This part stands still around a chuck that turns at up to 72 rpm, and passes two separate air lines of up to 7 bar into it. It runs on a hardened, greased journal 161.9 mm in diameter and 54.1 mm long, between a rear collar 175 mm across and a front shoulder 166 mm across. Measured forward from the collar, the journal's air holes lie at 24.3 and 39.5 mm. Each line arrives through an R 1/4 elbow. The seals are PTFE rings, 1.5 mm thick and 4 mm wide, each backed by a 3.53 mm O-ring. A bracket holds the part by two radial M8 screws at 23 and 41 mm, at any quarter turn. Weight, hoses and bracket load it with up to 430 N. It works in coolant and chips, within 120 mm of the axis. We need 300 a year.

Two lines that must neither mix nor leak need three seals, with an air groove between each pair. I space the seals 14 mm apart, which leaves plain lands of about 15 and 6 mm at the ends of the bore. On these lands 430 N is less than 0.2 MPa, so greased steel can run directly on the journal.

The ring is C45, turned from thick tube with all its grooves in one chucking, then drilled, tapped and phosphated. The 162 mm bore gives 0.1 mm of play, and the 53.9 mm length gives 0.2 mm between collar and shoulder. Seal grooves are 4.2 mm wide and 171 mm across, which squeezes the O-rings by about a seventh.

The outside is 210 mm. That leaves room for 14 mm deep port holes with about 4 mm of metal between their points and the air grooves. The ports stand 30° apart, each on a spot face. Four pairs of M8 threads, 10 mm deep, suit the bracket at any quarter.

The part in build123d (millimetres):

```python
"""Air ring.

Z runs forward along the axis from 8 mm behind the collar's face, so each height here is 8 more than in the brief.
"""

from math import radians, tan
from build123d import *

EDGE = 0.5
LOOSE = 0.1
DRILL_POINT = 140
PITCH = {3: 0.5, 4: 0.7, 5: 0.8, 6: 1, 8: 1.25, 10: 1.5}             # ISO coarse threads
PLATE_T = 8
RING_D, RING_FRONT_D, RING_REAR_D = 210, 193, 185
RING_REAR_Z, RING_RIM_Z, RING_FRONT_Z = PLATE_T + LOOSE, (12, 58), 62
RING_RIM_ROUND, RING_STEP_ROUND = 2.5, 1.5
RING_BORE = 162
RING_MOUTH = 0.3
STAY_M, STAY_DEPTH, STAY_Z, STAY_ANGLES = 8, 10, (31, 49), (0, 90, 180, 270)   # for the bracket that holds the ring
UNCLAMP_Z, CLAMP_Z = 32.3, 47.5
PORTS = ((-15, UNCLAMP_Z), (15, CLAMP_Z))
PORT_D = 13.157
PORT_DRILL = 11.8
PORT_TAP = 10.5
PORT_DEEP = 14
PORT_FACE_D, PORT_FACE_R = 18, 104.2
AIR_D, AIR_GROOVE_D, AIR_GROOVE_W = 5, 168, 5.5
ROTARY_PITCH = 14                                                    # leaves a bearing land at each end of the bore
ROTARY_Z = tuple((UNCLAMP_Z + CLAMP_Z) / 2 + k * ROTARY_PITCH for k in (-1, 0, 1))
ROTARY_GROOVE_D, ROTARY_GROOVE_W = 171, 4.2


def radial(r, angle, z):
    """A place on a rim: its Z points outward and its X along the rim."""
    return Rot(0, 0, angle) * Plane((r, 0, z), x_dir=(0, 1, 0), z_dir=(1, 0, 0)).location


def section(points, plane=Plane.XZ):
    with BuildSketch(plane) as sketch:
        Polygon(*points, align=None)
    return sketch.sketch


def groove(face_d, root_d, z, width):
    z0, z1 = z - width / 2, z + width / 2
    revolve(section([(face_d / 2, z0), (root_d / 2, z0), (root_d / 2, z1), (face_d / 2, z1)]), Axis.Z, mode=Mode.SUBTRACT)


def point_of(d):
    return d / 2 / tan(radians(DRILL_POINT / 2))


def core_of(m, pitch=None):
    return round(m - (pitch or PITCH[m]) + 0.01, 1)


def stepped(*steps, mouth=0, point=False):
    """A hole downward from z = 0, as (diameter, depth) for each step; mouth is its chamfer."""
    outline, top = [(0, 0)] + [(steps[0][0] / 2 + mouth, 0)] * bool(mouth), mouth
    for d, depth in steps:
        outline += [(d / 2, -top), (d / 2, -depth)]
        top = depth
    with BuildPart() as hole:
        revolve(section([*outline, (0, -top - point * point_of(steps[-1][0]))]), Axis.Z)
    return hole.part


def tapped(m, depth, pitch=None):
    """The steps of a blind tapped hole, drilled three pitches deeper than its thread."""
    return (m, depth), (core_of(m, pitch), depth + 3 * (pitch or PITCH[m]))


def drill(*steps, mouth=0, point=True):
    add(stepped(*steps, mouth=mouth, point=point), mode=Mode.SUBTRACT)


UP = (Align.CENTER, Align.CENTER, Align.MIN)
RING_OUTSIDE = [(RING_REAR_D / 2, RING_REAR_Z), (RING_REAR_D / 2, RING_RIM_Z[0]), (RING_D / 2, RING_RIM_Z[0]),
                (RING_D / 2, RING_RIM_Z[1]), (RING_FRONT_D / 2, RING_RIM_Z[1]), (RING_FRONT_D / 2, RING_FRONT_Z)]
RING_ROUNDS = [RING_STEP_ROUND] * 3 + [RING_RIM_ROUND] + [RING_STEP_ROUND] * 2
RING_INSIDE = [(RING_BORE / 2 + EDGE, RING_REAR_Z), (RING_BORE / 2, RING_REAR_Z + EDGE),
               (RING_BORE / 2, RING_FRONT_Z - RING_MOUTH), (RING_BORE / 2 + RING_MOUTH, RING_FRONT_Z)]
RING_GROOVES = ([(RING_BORE, ROTARY_GROOVE_D, z, ROTARY_GROOVE_W) for z in ROTARY_Z]
                + [(RING_BORE, AIR_GROOVE_D, z, AIR_GROOVE_W) for _, z in PORTS])

with BuildPart() as ring:
    with BuildSketch(Plane.XZ) as profile:
        Polygon(*RING_OUTSIDE, *reversed(RING_INSIDE), align=None)
        for corner, radius in zip(RING_OUTSIDE, RING_ROUNDS):
            fillet(profile.vertices().sort_by_distance(corner)[0], radius)
    revolve(axis=Axis.Z)
    for each in RING_GROOVES:
        groove(*each)
    with Locations(*[radial(RING_D / 2, a, z) for a in STAY_ANGLES for z in STAY_Z]):
        drill(*tapped(STAY_M, STAY_DEPTH), mouth=EDGE)
    with Locations(*[radial(PORT_FACE_R, a, z) for a, z in PORTS]):
        Cylinder(PORT_FACE_D / 2, PORT_FACE_D, align=UP, mode=Mode.SUBTRACT)
        drill((PORT_D, PORT_TAP), (PORT_DRILL, PORT_DEEP))
        drill((AIR_D, PORT_FACE_R - RING_BORE / 2))

result = ring.part
```
